- The face that spray guns are bolted to, at the end of a paint robot's hollow wrist.
- Tools fit a 110 mm rim, a 60 mm bore for hoses, six M5 screws on a 100 mm circle and a 4 mm pin at x = y = 35 mm, with one screw on x.
- Depths from that face: the driving gear's hub, 80 mm outside and 60 mm inside, ends at 14.5 mm. The bearing on that hub has an inner ring 8 mm wide, whose front is at 20.5 mm. It must be clamped against the gear.
- A lip seal runs on 85 mm, between 12.5 and 16.5 mm. The fixed ring round it starts at 12.5 mm.
- Torque: 93 N m peak.
- Tools are changed often, and the face is wiped with solvent. 300 a year.

Tools come and go here, and paint on the face is wiped off with solvent. Paint or plating would wear away and aluminium threads would strip, so I turn the flange from 304 stainless.

The disc is 11.5 mm thick, which gives the M5 threads more than two diameters and leaves 1 mm to the fixed ring behind. From there an 85 mm neck runs back to 20.5 mm. The seal rides on it, and its end presses on the bearing's inner ring.

The neck slips over the gear's hub with 0.03 mm of play, which centres it. Its inner step stays 0.3 mm clear of the hub's end, so six M4 screws into the hub clamp the bearing ring and nothing else. At about 4 kN each and a friction of 0.12 on a 41 mm radius they pass 118 N m, against 93 N m. The margin is modest. Their heads are sunk 5 mm into the face, on a 70.5 mm circle between bore and tool screws.

CAD program (OpenSCAD, mm):

```openscad
// Tool flange. z points out toward the tool, and the face that tools are bolted to is at z = 56.5, so a depth from that face is 56.5 - z.

$fn = 96;

EDGE = 0.5;  // lead-in on turned edges and bored seats
CLEARANCE = 4.5;  // M4
COUNTERBORE = 7.5;  // M4
MIDDLE_RING = 80;
RING_WIDTH = 8;
PASSAGE = 60;
INNER_SEAT = 28;
FLANGE_D = 110;
FLANGE_CIRCLE = 100;
FLANGE_FACE = 56.5;
FLANGE_THREAD = 11.5;
FLANGE_DOWEL = 35;
SCREW_CIRCLE = 70.5;
SCREW_SUNK = 5;
THREAD_D = 5;
PIN_D = 4;
eps = 0.01;

HUB_START = INNER_SEAT + RING_WIDTH;
HUB_END = HUB_START + 6;
FLANGE_BACK = FLANGE_FACE - FLANGE_THREAD;
FLANGE_LAND = MIDDLE_RING + 5;

// Points evenly spaced on a circle about z.
module ring(diameter, count) {
    for (k = [0 : count - 1])
        rotate([0, 0, 360 * k / count])
            translate([diameter / 2, 0, 0])
                children();
}

// The closed half section of a turned piece, with its square outer corners broken.
module section() {
    land = FLANGE_LAND / 2;
    rim = FLANGE_D / 2;
    bore = PASSAGE / 2;
    seat = (MIDDLE_RING + 0.03) / 2;
    seat_end = HUB_END + 0.3;
    polygon([
        [land - EDGE, HUB_START], [land, HUB_START + EDGE],
        [land, FLANGE_BACK],
        [rim - EDGE, FLANGE_BACK], [rim, FLANGE_BACK + EDGE],
        [rim, FLANGE_FACE - EDGE], [rim - EDGE, FLANGE_FACE],
        [bore + EDGE, FLANGE_FACE], [bore, FLANGE_FACE - EDGE],
        [bore, seat_end + EDGE], [bore + EDGE, seat_end],
        [seat, seat_end],
        [seat, HUB_START + EDGE], [seat + EDGE, HUB_START]
    ]);
}

// Clearance hole with its head sunk below the flange face.
module screw_hole() {
    translate([0, 0, HUB_END])
        cylinder(d = CLEARANCE, h = FLANGE_FACE - HUB_END);
    translate([0, 0, FLANGE_FACE - SCREW_SUNK])
        cylinder(d = COUNTERBORE, h = SCREW_SUNK + 1);
}

module flange_hole(d) {
    translate([0, 0, FLANGE_BACK - eps])
        cylinder(d = d, h = FLANGE_THREAD + 1 + eps);
}

difference() {
    rotate_extrude($fn = 192) section();
    ring(SCREW_CIRCLE, 6) screw_hole();
    ring(FLANGE_CIRCLE, 6) flange_hole(THREAD_D);
    translate([FLANGE_DOWEL, FLANGE_DOWEL, 0]) flange_hole(PIN_D);
}
```
